- One of two long members of a floor frame that carries wheel brackets under heavy round work.
- Length: fits between two end plates 1,670 mm apart. Datums: the frame's middle, lengthwise and across.
- Below: feet, with supporting edges 75 and 708 mm from the middle on each side. Above: a 12 mm rail, its underside 150 mm over the feet.
- Load: 11.7 kN downward from a bracket plate 122 mm off the frame's centreline, anywhere between the feet.
- M14 nuts hang under the rail 155 mm off the centreline. A socket needs 20 mm radius round them.
- Plates tie the member to its twin at 200 and 600 mm each side of the middle, cut to suit.
- One member in four carries a sign on its outer face, held by 4 mm blind rivets. From mid-length and mid-height: (-136, 20), (104, 20), (-126, -43), (94, -43).
- Indoors, in a welding shop. 600 a year.

The load lands outside the member's own centreline, so it twists as well as bends. That calls for a closed section; an open channel would twist far more. I take rectangular tube 150 × 75 × 5 in S235, which is already 150 mm high and welds without preparation.

With its outer face 120 mm from the frame's centreline, the outer wall stands almost under the bracket plate, and 35 mm remain to the nuts' axes for a socket. Over the free span of 633 mm, bending is 11.7 × 0.633 / 4 = 1.85 kN m, about 24 MPa. Twist is 11.7 kN × 39.5 mm = 462 N m, about 5 MPa in the walls. Both are low, so stiffness and room for welds set the size rather than strength.

The tube is sawn square to 1,670 mm. Four 4.1 mm rivet holes go through one wall only, drilled in a jig. All members get them: where there is no sign, that wall faces inward and the holes let air out during welding.

The part in OpenSCAD (millimetres):

```openscad
// Beam, drawn about the tube's own middle, which lies 82.5 mm from the frame's centreline; x runs along it, z is up, and the drilled wall is at -y.

$fn = 96;

FRAME_L = 1700;
FOOT_T = 12;
BEAM_H = 150;
// rectangular tube
BEAM_W = 75;
BEAM_WALL = 5;
BEAM_R = 10;
END_T = 15;
BEAM_L = FRAME_L - 2 * END_T;
RIVET_HOLE = 4.1;
FRAME_PLATE_RIVETS = [[120, 31], [110, -32]];
FRAME_PLATE_AT = [-16, 76];

function plate_rivets(rivets) = [for (p = rivets, side = [-1, 1]) [side * p[0], p[1]]];

BEAM_RIVETS = [
    for (p = plate_rivets(FRAME_PLATE_RIVETS))
        [FRAME_PLATE_AT[0] + p[0], FRAME_PLATE_AT[1] - FOOT_T - BEAM_H / 2 + p[1]]
];

module rounded_rectangle(w, h, r) {
    offset(r = r)
        square([w - 2 * r, h - 2 * r], center = true);
}

module beam() {
    difference() {
        rotate([90, 0, 90])
            linear_extrude(height = BEAM_L, center = true)
                difference() {
                    rounded_rectangle(BEAM_W, BEAM_H, BEAM_R);
                    rounded_rectangle(BEAM_W - 2 * BEAM_WALL, BEAM_H - 2 * BEAM_WALL, BEAM_R - BEAM_WALL);
                }
        // for the name plate's rivets; turned inward on the other beams, where they vent the tube
        for (p = BEAM_RIVETS)
            translate([p[0], 0, p[1]])
                rotate([90, 0, 0])
                    cylinder(h = BEAM_W, d = RIVET_HOLE);
    }
}

beam();
```
